This pump wheel drives the left jet of a rescue lifebuoy, turning anticlockwise seen from astern when going ahead. It should take 1.5 N m at 6,500 rpm and move about 17 L/s; peaks reach 2.3 N m, and it also runs in reverse. Measured aft from the shaft's shoulder, on which it seats, the shaft is 8 mm across, with a 3 x 18 mm cross pin at 3 mm, an M8 thread from 14 to 30 mm, and a 16 mm washer and lock nut. The duct round it has an 86 mm bore from 9 to 31 mm, and a fixed 34 mm cone follows at 31 mm. The sprung head of the shaft's face seal, 24 mm across and 20 mm at its foot, rests on the wheel's front face, which holds it at its fitted length. Sand and weed come with the salt water. 600 a year.

Sand and salt ask for stainless 316, and twisted blades on a hollow hub are quickest to form by investment casting.

The wheel is 84 mm across, leaving 1 mm to the duct, on a 34 mm hub that matches the cone behind. The pitch is 40 mm, left-handed: 4.3 m/s of advance at full speed, against the 3.7 m/s that 17 L/s needs between hub and tip. Four blades span 76 degrees each, so they do not overlap and the wax tool can open along the axis.

Measured along the axis, blades are 3.5 mm thick at the root and 1.8 mm at the tip. Edges cast at 1.3 mm would waste torque, so the backs are milled down to 0.4 mm over the outer part.

The hub's bore is reamed to 8.03 mm. A 19.5 mm slot in its front face drops over the pin, and the nut sits inside the skirt, out of the flow.

CAD program (build123d, mm):

```python
"""Left impeller. The shaft's shoulder is at z = 97, and aft is toward -z."""

from build123d import *

PIN_Z = 94
PIN_D = 3
LEFT_PIN = 18
IMPELLER_D, HUB_D, HUB_Z0, HUB_Z1, HUB_BORE, NUT_SEAT_Z = 84, 34, 68, 97, 8.03, 80
BLADES, BLADE_PITCH, BLADE_SPAN, BLADE_Z = 4, 40, 76, 79  # the pitch takes the motor's rated torque at full speed
BLADE_ROOT_R, BLADE_ROOT_T, BLADE_TIP_T, CAST_EDGE_T = 18.2, 3.5, 1.8, 1.3  # thickness at mid-chord, and of the edges as cast
FAIRED_EDGE_T, FAIRING_R = 0.4, (22, 27)  # each blade's back is faired down to both edges; this runs out toward the hub between the two radii


def profile(*points):
    """A closed half section (radius, z) to revolve."""
    return Face(Wire.make_polygon([(r, 0, z) for r, z in points]))


def blade_z(angle):
    return BLADE_Z + BLADE_PITCH * angle / 360


def blade_half(r, angle):
    """Half a blade's thickness as cast, along the axis."""
    middle = BLADE_ROOT_T + (BLADE_TIP_T - BLADE_ROOT_T) * (r - BLADE_ROOT_R) / (IMPELLER_D / 2 - BLADE_ROOT_R)
    return (middle + (CAST_EDGE_T - middle) * (2 * angle / BLADE_SPAN) ** 2) / 2


def blade_back(r, angle, edge=FAIRED_EDGE_T):
    """Height of the suction side. Fairing it thins the edges and gives the blade its camber."""
    share = min(max((r - FAIRING_R[0]) / (FAIRING_R[1] - FAIRING_R[0]), 0), 1)
    return blade_z(angle) + blade_half(r, angle) - (CAST_EDGE_T - edge) * share * (2 * angle / BLADE_SPAN) ** 4


def impeller(pin, bore, stock=0, edge=FAIRED_EDGE_T):
    """Right-handed: four blades of constant pitch on a hollow hub, with a slot for the drive pin"""
    sections, root, tip = [], HUB_D / 2 - 1, IMPELLER_D / 2 + stock
    for k in range(-4, 5):
        angle = BLADE_SPAN * k / 8
        z, flare = blade_z(angle), blade_half(BLADE_ROOT_R, angle) + 2  # the root flares into the hub
        face = [(r, z - blade_half(r, angle)) for r in (BLADE_ROOT_R, tip)]
        back = [(r, blade_back(r, angle, edge)) for r in (tip, *FAIRING_R[::-1], BLADE_ROOT_R)]
        sections.append(profile((root, z - flare), *face, *back, (root, z + flare)).outer_wire().rotate(Axis.Z, angle))
    with BuildPart() as wheel:
        revolve(profile((bore / 2, NUT_SEAT_Z), (7.5, NUT_SEAT_Z), (7.5, HUB_Z1 - 6.5), (14.5, HUB_Z1 - 6.5), (14.5, HUB_Z0), (HUB_D / 2, HUB_Z0),
                        (HUB_D / 2, HUB_Z1 + stock), (bore / 2, HUB_Z1 + stock)), Axis.Z)
        fillet(wheel.edges().filter_by(GeomType.CIRCLE).group_by(Axis.Z)[-2], 1.5)
        with PolarLocations(0, BLADES, 45):
            add(Solid.make_loft(sections))
        with BuildSketch(Plane.XY.offset(PIN_Z - PIN_D / 2 - 0.4)):
            RectangleRounded(pin + 1.5, PIN_D + 0.3, 0.5)
        extrude(amount=2 * PIN_D, mode=Mode.SUBTRACT)
    return wheel.part


result = mirror(impeller(LEFT_PIN, HUB_BORE), Plane.XZ)
```
